We need a washer for the load rollers of a pallet stacker, one at each end of every roller, 1200 a year. The roller turns on a fixed axle of 19.98 mm. Its ball bearings, 20 × 47 × 14 mm, are flush with the roller's end faces, and their inner rings are about 28.6 mm across. The fixed plate that holds the axle stands 2.15 mm from the roller's end.

The washer must keep the turning roller off that plate and pass side push on to it. A roller carries 420 kg; when the truck turns on the spot, expect up to 2 kN sideways. The rollers run near a dusty floor and nobody greases them.

The washer may touch only the bearing's inner ring, which stands still; if it reached the outer ring or the roller it would rub. So its outside is 27 mm, inside the ring's 28.6.

The bore is 20.3 mm, loose on the axle, because the washer has nothing to centre. At 2 mm thick it leaves 0.15 mm of play at each end, so the bearings are never squeezed between the plates.

The face measures 249 mm², so 2 kN presses with 8 MPa. Any steel would do, and I choose free-cutting 11SMnPb30, turned and parted off from bar and then blackened. A plain M20 washer is 3 mm thick and would not fit the gap.

The model, in build123d:

```python
"""Load washer."""

from build123d import *

LOAD_BEARING = (20, 47, 14)  # 6204
SPACER_PLAY, SPACER_WALL = 0.3, 3.5
LOAD_WASHER_T = 2


def rod(d, start, end, at=((0, 0),), axis="z", mode=Mode.ADD):
    """Cylinders along an axis; at lists the two other coordinates of each."""
    mid = (start + end) / 2
    spots = [{"x": (mid, u, v), "y": (u, mid, v), "z": (u, v, mid)}[axis] for u, v in at]
    with Locations(*spots):
        Cylinder(d / 2, abs(end - start), rotation={"x": (0, 90, 0), "y": (90, 0, 0), "z": (0, 0, 0)}[axis], mode=mode)


def bore(d, start, end, at=((0, 0),), axis="z"):
    rod(d, start, end, at, axis, Mode.SUBTRACT)


def sleeve(inside, outside, length):
    with BuildPart() as tube:
        rod(outside, 0, length)
        bore(inside, 0, length)
    return tube.part


shaft = LOAD_BEARING[0]
length = LOAD_WASHER_T

result = sleeve(shaft + SPACER_PLAY, shaft + 2 * SPACER_WALL, length)
```
